Each end of a servo motor's stator needs a piece that keeps the winding off the iron and gives the wire something smooth to bend round. The stator has a 57.4 mm bore and twelve 8 mm teeth; its slots run from radius 30.2 to 44, with 2.8 mm mouths. There are 3 mm holes on a 93 mm circle at 30°, 150° and 270°. Every tooth gets 30 turns of 1.01 mm wire between radius 31.8 and 43.8, the first layer bending at 4.3 mm radius from 2 mm above the iron. Slot liners stand 2.5 mm out of the iron. The housing bore is 98 mm at the front end and 100 mm at the rear, and at the front there are 14 mm of height before the next metal. Expect 311 V, 120 °C and varnish. At two a motor, that is 40,000 a year.

Twelve shaped wire guides on one thin ring call for injection moulding. PBT-GF30 V0 insulates, stays stiff under the wire's pull and resists flame.

The ring is 2.5 mm thick, level with the ends of the liners, and 97 mm across, clear of the housing. Its openings follow the slots, with mouths widened to 3.4 mm so that the iron guides the needle and not the plastic.

On each tooth an arched saddle rises 3.8 mm above the ring. Its top is then 6.3 mm above the iron, where the first layer bends: 2 + 4.3. Two cheeks, 1.6 mm thick and 9 mm high, stand 13 mm apart and keep the turns from sliding into the bore or outward. They end 11.5 mm above the iron, inside the 14 mm.

Each saddle is hollow from below, to avoid a thick lump that would sink. Three tapered pegs, 2.8 mm at the root, locate the ring in the iron.

CAD program (FreeCAD, mm):

```python
"""End insulator. Lies on the stack's end: a hollow saddle on each tooth, between an inner and an outer cheek."""

import FreeCAD as App
import Part
from FreeCAD import Vector
from math import cos, radians, sin, tan

STATOR_BORE = 57.4
SLOTS, TOOTH_W, SLOT_OPENING, SLOT_TOP, SLOT_BOTTOM, SLOT_R, SHOULDER_R = 12, 8, 2.8, 30.2, 44, 0.8, 0.3
YOKE_CIRCLE, PEG_HOLE_D, PEG_ANGLES = 93, 3, (30, 150, 270)
LINER_T = 0.25
END_PLATE_T, END_PLATE_D, END_WALL_T, END_WALL_H, PEG_H = 2.5, 97, 1.6, 9, 3
SLOT_ANGLE = 360 / SLOTS
SADDLE_R = TOOTH_W / 2 + LINER_T + 0.05


def polar(radius, angle):
    return Vector(radius * cos(radians(angle)), radius * sin(radians(angle)), 0)


def lean(height, angle):
    return abs(height) * tan(radians(angle))


PEG_HOLES = [polar(YOKE_CIRCLE / 2, a) for a in PEG_ANGLES]


def drafted_block(width, length, y, z, height, draft):
    """A block standing on z, centred on (0, y), width by length at its root."""
    wires = []
    for level, inset in ((z, 0), (z + height, lean(height, draft))):
        dx, dy = width / 2 - inset, length / 2 - inset
        wires.append(Part.makePolygon([Vector(-dx, y - dy, level), Vector(dx, y - dy, level),
                                       Vector(dx, y + dy, level), Vector(-dx, y + dy, level),
                                       Vector(-dx, y - dy, level)]))
    return Part.makeLoft(wires, True, True)


def rounded_outline(corners):
    """A face through corners (x, y, radius)."""
    points = [Vector(x, y, 0) for x, y, r in corners]
    arcs = []
    for k, (x, y, r) in enumerate(corners):
        at = points[k]
        back = (points[k - 1] - at).normalize()
        on = (points[(k + 1) % len(points)] - at).normalize()
        half = back.getAngle(on) / 2
        middle = at + (back + on).normalize() * (r / sin(half) - r)
        arcs.append((at + back * (r / tan(half)), middle, at + on * (r / tan(half))))
    edges = []
    for k, (start, middle, end) in enumerate(arcs):
        edges.append(Part.LineSegment(arcs[k - 1][2], start).toShape())
        if corners[k][2]:
            edges.append(Part.Arc(start, middle, end).toShape())
    return Part.Face(Part.Wire(edges))


def slot_half_width(y):
    """From the middle of the slot on +y to its flank."""
    return y * tan(radians(SLOT_ANGLE / 2)) - TOOTH_W / 2 / cos(radians(SLOT_ANGLE / 2))


def slot_corners(opening):
    """The slot on +y, its mouth run out into the bore."""
    half = [(opening / 2, STATOR_BORE / 2 - 2, 0), (opening / 2, SLOT_TOP, 0),
            (slot_half_width(SLOT_TOP), SLOT_TOP, SHOULDER_R), (slot_half_width(SLOT_BOTTOM), SLOT_BOTTOM, SLOT_R)]
    return half + [(-x, y, r) for x, y, r in reversed(half)]


def around(shape, start=0):
    """One copy of the shape per slot, turned about z."""
    return [shape.rotated(Vector(0, 0, 0), Vector(0, 0, 1), start + k * SLOT_ANGLE) for k in range(SLOTS)]


inner, outer = STATOR_BORE / 2 + 0.7 + END_WALL_T / 2, SLOT_BOTTOM + END_WALL_T / 2

cheeks = [drafted_block(TOOTH_W - 0.1, END_WALL_T, y, END_PLATE_T, END_WALL_H, 1) for y in (inner, outer)]
left = Vector(-TOOTH_W / 2 + 0.1, inner, END_PLATE_T)
right = Vector(TOOTH_W / 2 - 0.1, inner, END_PLATE_T)
crown = Vector(0, inner, END_PLATE_T + SADDLE_R - 0.5)
saddle = Part.Face(Part.Wire([Part.Arc(left, crown, right).toShape(), Part.LineSegment(right, left).toShape()]))
tooth = saddle.extrude(Vector(0, outer - inner, 0)).multiFuse(cheeks).removeSplitter()

hollow_h = SADDLE_R - 0.6
hollow = drafted_block(TOOTH_W - 2 * END_WALL_T, outer - inner - END_WALL_T, (inner + outer) / 2, 0, hollow_h, 3)
hollow = hollow.makeFillet(2, [e for e in hollow.Edges
                               if e.CenterOfMass.z > hollow_h - 0.01 and abs(e.CenterOfMass.x) > 1])

insulator = Part.makeCylinder(END_PLATE_D / 2, END_PLATE_T)
insulator = insulator.cut(Part.makeCylinder(STATOR_BORE / 2 + 0.3, END_PLATE_T))
slot = rounded_outline(slot_corners(SLOT_OPENING + 0.6)).extrude(Vector(0, 0, END_PLATE_T))
insulator = insulator.cut(around(slot, SLOT_ANGLE / 2))
insulator = insulator.multiFuse(around(tooth)).removeSplitter()
insulator = insulator.cut(around(hollow))

peg_r = (PEG_HOLE_D - 0.2) / 2
pegs = [Part.makeCone(peg_r, peg_r - lean(PEG_H, 3), PEG_H, p, Vector(0, 0, -1)) for p in PEG_HOLES]
insulator = insulator.multiFuse(pegs).removeSplitter()

result = insulator
Part.show(result)
```
